The rotating work surface of a hand-cranked rotary table, 300 a year.

- Datum: the bearing plane under the table, z = 0, z up. Work face at z = 36.
- Plates up to 280 mm across, held in 14 mm T-slots (ISO 299) by M12 bolts, up to 20 kN each.
- Body: carries the table on a flat ring, 240 to 287 mm diameter, at z = 0.
- Spindle: 59.97 mm diameter up to the work face. Its 100 mm flange bears upwards at z = −4, with four M8 screws on 40 mm radius.
- Worm wheel: bears at z = 0, from 140 to 188 mm diameter, with six M8 screws on 82 mm radius. Below z = 0 its bore is 140 mm.
- Fixed cheeks stand 166 mm from the axis.
- The rim must carry a degree scale read from below z = 8.
- 100 kg of work, 2 kN cutting force, coolant.

The table slides on its own underside and must stay flat, so it is cast iron: turned, slotted, then ground on the top and on the bearing face. At 320 mm across it covers the 280 mm plates and passes the cheeks with 6 mm to spare.

Six radial T-slots run out through the rim, so nuts slide in from outside. They are 23 mm deep, which leaves 13 mm of floor. The lips above the nuts are 14 mm thick; a 20 kN bolt on a 22 mm long nut shears them at 20,000 / (2 × 14 × 22) = 32 MPa.

The wheel's screws lie midway between slots. The spindle's lie inside the slots' inner ends, so none breaks through. A 4 mm boss underneath, 139.88 mm across, fits into the wheel's bore and meets the spindle flange.

Four shallow rings help to centre work by eye. The rim has 360 lines, 4, 6 and 8 mm long. With lines alone, one ten-degree line can't be told from the next and the scale can't be read, so figures 3 mm high stand above those lines, every 10° from 0 to 350. They lie between z = 9 and z = 12, which keeps them 0.3 mm under the chamfered slot mouths, with 0 midway between two slots. Slot edges are chamfered 0.5 mm.

The part in build123d (millimetres):

```python
"""Table. The bearing plane, z = 0 in the brief, lies at z = 44 here, and the work face at z = 80."""

from math import cos, radians, sin
from build123d import *

PLAY = 0.04
PITCH = {3: 0.5, 4: 0.7, 5: 0.8, 6: 1, 8: 1.25, 10: 1.5, 12: 1.75, 20: 1, 38: 1.5}
TICK_W, TICK_DEPTH = 0.3, 0.25
FIGURE_W, FIGURE_H, FIGURE_PITCH = 1.5, 3, 2.2
BARS = {"a": (0, 2), "b": (1, 1), "c": (1, -1), "d": (0, -2), "e": (-1, -1), "f": (-1, 1), "g": (0, 0), "h": (0, 1), "i": (0, -1)}  # middles of a figure's strokes, in half widths and quarter heights
FIGURES = ("abcdef", "hi", "abdeg", "abcdg", "bcfg", "acdfg", "acdefg", "abc", "abcdefg", "abcdfg")  # the strokes of 0 to 9
BREAK, MOUTH_BREAK = 0.5, 0.7  # chamfers on the cut edges that a hand meets, and where a T-slot leaves the rim
TABLE_D, TABLE_Z, SLOTS, SLOT_START = 320, (44, 80), 6, 62
T_THROAT, T_HEAD, T_HEAD_H, T_DEPTH = 14, 24, 9, 23  # T-slot 14, ISO 299
RINGS, RING_DEPTH = (60, 85, 110, 135), 0.5
SPINDLE_D = 60
FLANGE_Z = (28, 40)
WHEEL_SEAT = 140


def polar(r, angle):
    return r * cos(radians(angle)), r * sin(radians(angle))


def circle(r, count, start=0):
    return [polar(r, start + 360 * k / count) for k in range(count)]


def on(place, points):
    return [place * Pos(*point) for point in points]


def level(z, down=False):
    """The plane at height z, looking up or down."""
    return Pos(0, 0, z) * Rot(180 * down, 0, 0)


def side(x):
    """The plane at x that looks to the right; its axes are y and z."""
    return Plane.YZ.offset(x).location


WHEEL_SCREWS = circle(82, SLOTS)
SPINDLE_SCREWS = circle(40, 4, 45)


class Holes:
    """Like holes. The z of each place points out of the metal."""
    def __init__(self, places, d, depth, kind="drill", counterbore=None, countersink=None):
        self.places, self.d, self.depth = places, d, depth
        self.kind = kind  # drill, tap, ream or bore
        self.counterbore, self.countersink = counterbore, countersink

    @property
    def core(self):
        """Diameter and depth of the hole under a thread."""
        return round(self.d - PITCH[self.d], 1), self.depth + 3 * PITCH[self.d]

    @property
    def seats(self):
        """Where the screws' heads bear."""
        return [place * Pos(0, 0, -self.counterbore[1] if self.counterbore else 0) for place in self.places]


TABLE_HOLES = {"wheel": Holes(on(level(TABLE_Z[0], True), WHEEL_SCREWS), 8, 18, "tap"),
               "spindle": Holes(on(level(FLANGE_Z[1], True), SPINDLE_SCREWS), 8, 21, "tap")}
TABLE_TICKS = [(k, TABLE_Z[0], TABLE_Z[0] + (8 if k % 10 == 0 else 6 if k % 5 == 0 else 4)) for k in range(360)]  # degrees
TABLE_FIGURES, FIGURES_Z = range(0, 360, 10), TABLE_Z[0] + 10.5  # between the long ticks and the mouths of the T-slots


def outline(points, plane=Plane.XY):
    """A face through (u, v) or (u, v, corner radius)."""
    with BuildSketch(plane) as sketch:
        with BuildLine():
            Polyline([p[:2] for p in points], close=True)
        make_face()
        for u, v, *radius in points:
            if radius and radius[0]:
                fillet(sketch.vertices().sort_by_distance((u, v))[0], radius[0])
    return sketch.sketch


def half_section(points):
    """Half section of a turned piece, through (diameter, z), (diameter, z, chamfer) or (diameter, z, 0, radius)."""
    with BuildSketch(Plane.XZ) as sketch:
        add(Plane.XZ.to_local_coords(outline([(d / 2, z, *rest[1:]) for d, z, *rest in points], Plane.XZ)))
        for d, z, *rest in points:
            if rest and rest[0]:
                chamfer(sketch.vertices().sort_by_distance((d / 2, z))[0], rest[0])
    return sketch.sketch


def turn(points):
    revolve(half_section(points), Axis.Z)


def drill(table):
    for holes in table.values():
        steps = [(holes.d, holes.depth), holes.counterbore, holes.core if holes.kind == "tap" else None]
        with Locations(*[place * Pos(0, 0, 1) for place in holes.places]):
            for d, depth in filter(None, steps):
                Cylinder(d / 2, depth + 1, align=(Align.CENTER, Align.CENTER, Align.MAX), mode=Mode.SUBTRACT)
        if holes.countersink:
            with Locations(*holes.places):
                CounterSinkHole(holes.d / 2, holes.countersink / 2, holes.depth, 90)


def rim_ticks(r, ticks):
    vee = outline([(r - TICK_DEPTH, 0), (r + TICK_DEPTH, -TICK_W), (r + TICK_DEPTH, TICK_W)]).face()
    add([Solid.extrude(Rot(0, 0, angle) * Pos(0, 0, low) * vee, (0, 0, high - low)) for angle, low, high in ticks], mode=Mode.SUBTRACT)


def rim_figures(r, z, angles):
    """Each angle in figures, centred on height z, with strokes as wide and as deep as the ticks."""
    cuts = []
    for angle in angles:
        text = str(angle)
        with BuildSketch(Plane.YZ.offset(r - TICK_DEPTH)) as sketch:
            for k, figure in enumerate(text):
                middle = (k - (len(text) - 1) / 2) * FIGURE_PITCH
                for u, v in [BARS[bar] for bar in FIGURES[int(figure)]]:
                    with Locations((middle + u * (FIGURE_W - TICK_W) / 2, z + v * (FIGURE_H - TICK_W) / 4)):
                        if v % 2 == 0:
                            Rectangle(FIGURE_W, TICK_W)
                        else:
                            Rectangle(TICK_W, (FIGURE_H + TICK_W) / 2)
        cuts += [Rot(0, 0, angle) * Solid.extrude(face, (2 * TICK_DEPTH, 0, 0)) for face in sketch.sketch.faces()]
    add(cuts, mode=Mode.SUBTRACT)


TABLE_OUTLINE = [(SPINDLE_D, FLANGE_Z[1], 0.5), (WHEEL_SEAT - 3 * PLAY, FLANGE_Z[1], 0.5), (WHEEL_SEAT - 3 * PLAY, TABLE_Z[0]),
                 (TABLE_D, TABLE_Z[0], BREAK), (TABLE_D, TABLE_Z[1], 1), (SPINDLE_D, TABLE_Z[1], 0.5)]


def slot_section(inset=0):
    """Across a T-slot, from above the table down one side and up the other."""
    floor = TABLE_Z[1] - T_DEPTH
    half = [(T_THROAT / 2, TABLE_Z[1] + 3), (T_THROAT / 2, floor + T_HEAD_H - inset), (T_HEAD / 2, floor + T_HEAD_H - inset), (T_HEAD / 2, floor + inset)]
    return [(way * (u - inset), z) for way in (-1, 1) for u, z in half[::-way]]


top = TABLE_Z[1]
with BuildPart() as table:
    turn(TABLE_OUTLINE)
    for width, height in ((T_THROAT, T_DEPTH), (T_HEAD, T_HEAD_H)):
        with BuildSketch(Plane.XY.offset(top - T_DEPTH)):
            with PolarLocations(SLOT_START + TABLE_D / 4, SLOTS, 180 / SLOTS):
                SlotCenterToCenter(TABLE_D / 2, width)
        extrude(amount=height, mode=Mode.SUBTRACT)
    with BuildSketch(Plane.XY.offset(top - BREAK)):
        with PolarLocations(SLOT_START + TABLE_D / 4, SLOTS, 180 / SLOTS):
            SlotCenterToCenter(TABLE_D / 2, T_THROAT)
    extrude(amount=2 * BREAK, taper=-45, mode=Mode.SUBTRACT)
    with BuildSketch(*[Plane(Rot(0, 0, 360 * (k + 0.5) / SLOTS) * side(TABLE_D / 2 - MOUTH_BREAK)) for k in range(SLOTS)]):
        add(outline(slot_section()))
    extrude(amount=2 * MOUTH_BREAK, taper=-45, mode=Mode.SUBTRACT)
    for r in RINGS:
        revolve(outline([(r, top - RING_DEPTH), (r + 2 * RING_DEPTH, top + RING_DEPTH), (r - 2 * RING_DEPTH, top + RING_DEPTH)], Plane.XZ), Axis.Z, mode=Mode.SUBTRACT)
    drill(TABLE_HOLES)
    rim_ticks(TABLE_D / 2, TABLE_TICKS)
    rim_figures(TABLE_D / 2, FIGURES_Z, TABLE_FIGURES)

result = table.part
```
